Output shaft for the gearbox of a dancing toy. Positions are along the axis from its middle.

- Bearings: two bushes of 3.15 mm bore, each from 14.5 to 18.15 mm out.
- Cranks: one at each end, from 18.3 to 21.8 mm, bore 2.95 mm with a flat 1 mm from the axis. They must stand exactly half a turn apart.
- Clutch hub: bore 3.11 mm, from -3 to 5.1 mm. It is pushed on over the positive end and must then hold 90 mN m.
- Spring collar: a loose sleeve of 3.35 mm bore between the hub and a stop at -12.9 mm. That stop sets the spring's length.
- Worst load: 90 mN m, with 22.5 N sideways on a crank pin 26 mm from the middle.
- 200,000 a year.

The hub has to grip hard in the middle, yet one end of the shaft must pass through it, and both must run smoothly in the bushes. So the ends are 3 mm and plain, and the seat is 3.2 mm over a knurl that lies only under the hub. The knurl bites into the 3.11 mm bore and never touches a bush.

The stop is a flange 4.8 mm across and 1 mm thick. At this volume I head the shaft from 3.1 mm wire of 23MnB4, a bolt steel: the flange is upset, the ends are reduced and the rolled knurl rises to 3.2 mm, with hardly any waste. Turning it would cut away most of a thicker bar.

Two flats, one at each end on opposite sides, set the cranks half a turn apart without a jig. A flat is also the weakest place. There 22.5 N acts 7.7 mm away, 173 N mm on about 2 mm³, so close to 90 MPa, which this steel carries easily. Nickel plating keeps it from rusting.

CAD program (build123d, mm):

```python
"""Crankshaft. Knurled only under the clutch hub, from z = -3 to 5.1; the whole seat is drawn plain, at the size over the knurl's teeth. The ends that pass through the bushes are plain and thinner."""

import math
from build123d import *

THIN = 1.5
DRAFT = 0.7
SHAFT_D, SHAFT_HALF, SHAFT_FLAT = 3, 21.6, 1  # its two flats lie opposite; they clock the cranks and stop them
SHAFT_SEAT_D = 3.2
SHAFT_FLANGE = (4.8, 1)
SHAFT_SHOULDER = -12.9
OUTPUT_Z = (0.2, 3.6)
CRANK_Z = (18.3, 21.8)


def flipped(points, hand):
    return [(hand * x, y) for x, y in points]


def box(x0, x1, y0, y1):
    return [(x0, y0), (x1, y0), (x1, y1), (x0, y1)]


def anticlockwise(points):
    area = sum(a[0] * b[1] - a[1] * b[0] for a, b in zip(points, points[1:] + points[:1]))
    return points if area > 0 else points[:1] + points[:0:-1]


def slab(points, z0, z1, draft=DRAFT, radius=0):
    """A polygon at z0, drawn to z1 and narrowing by the draft."""
    points = anticlockwise(points)
    wire = Wire.make_polygon([(x, y, z0) for x, y in (points if z1 > z0 else points[::-1])])
    face = Face(wire.fillet_2d(radius, wire.vertices()) if radius else wire)
    return Solid.extrude_taper(face, (0, 0, z1 - z0), draft) if draft else Solid.extrude(face, (0, 0, z1 - z0))


def turned(profile, at=(0, 0)):
    """A body of revolution about z from (radius, z) corners; a list is a curve through its points, or a spherical cap to its one point."""
    edges, here = [], profile[0]
    for step in profile[1:] + profile[:1]:
        points = [(r, 0, z) for r, z in [here, *(step if isinstance(step, list) else [step])]]
        if len(points) == 3:
            edges.append(Edge.make_spline(points))
        elif isinstance(step, list):
            (_, _, pole), (r, _, z) = sorted(points)
            chord = math.hypot(r, pole - z)
            edges.append(Edge.make_bezier(points[0], (chord ** 2 / (2 * r), 0, pole), points[1], weights=[1, r / chord, 1]))
        else:
            edges.append(Edge.make_line(*points))
        here = points[-1][::2]
    return Solid.revolve(Face(Wire(edges)), 360, Axis.Z).translate(Vector(at))


HANDS = (1, -1)


def shaft_profile():
    r, seat, (flange, thick), top = SHAFT_D / 2, SHAFT_SEAT_D / 2, SHAFT_FLANGE, OUTPUT_Z[1] + THIN
    return [(0, -SHAFT_HALF), (r - 0.3, -SHAFT_HALF), (r, 0.3 - SHAFT_HALF), (r, SHAFT_SHOULDER - thick), (flange / 2, SHAFT_SHOULDER - thick), (flange / 2, SHAFT_SHOULDER), (seat, SHAFT_SHOULDER),
            (seat, top), (r, top + 0.3), (r, SHAFT_HALF - 0.3), (r - 0.3, SHAFT_HALF), (0, SHAFT_HALF)]


def shaft_flat(hand):
    """What a flat takes from an end of the crankshaft."""
    return slab(flipped(box(SHAFT_FLAT, SHAFT_D, -SHAFT_D, SHAFT_D), hand), hand * CRANK_Z[0], hand * CRANK_Z[1], 0)


with BuildPart() as shaft:
    add(turned(shaft_profile()))
    add([shaft_flat(hand) for hand in HANDS], mode=Mode.SUBTRACT)

result = shaft.part
```
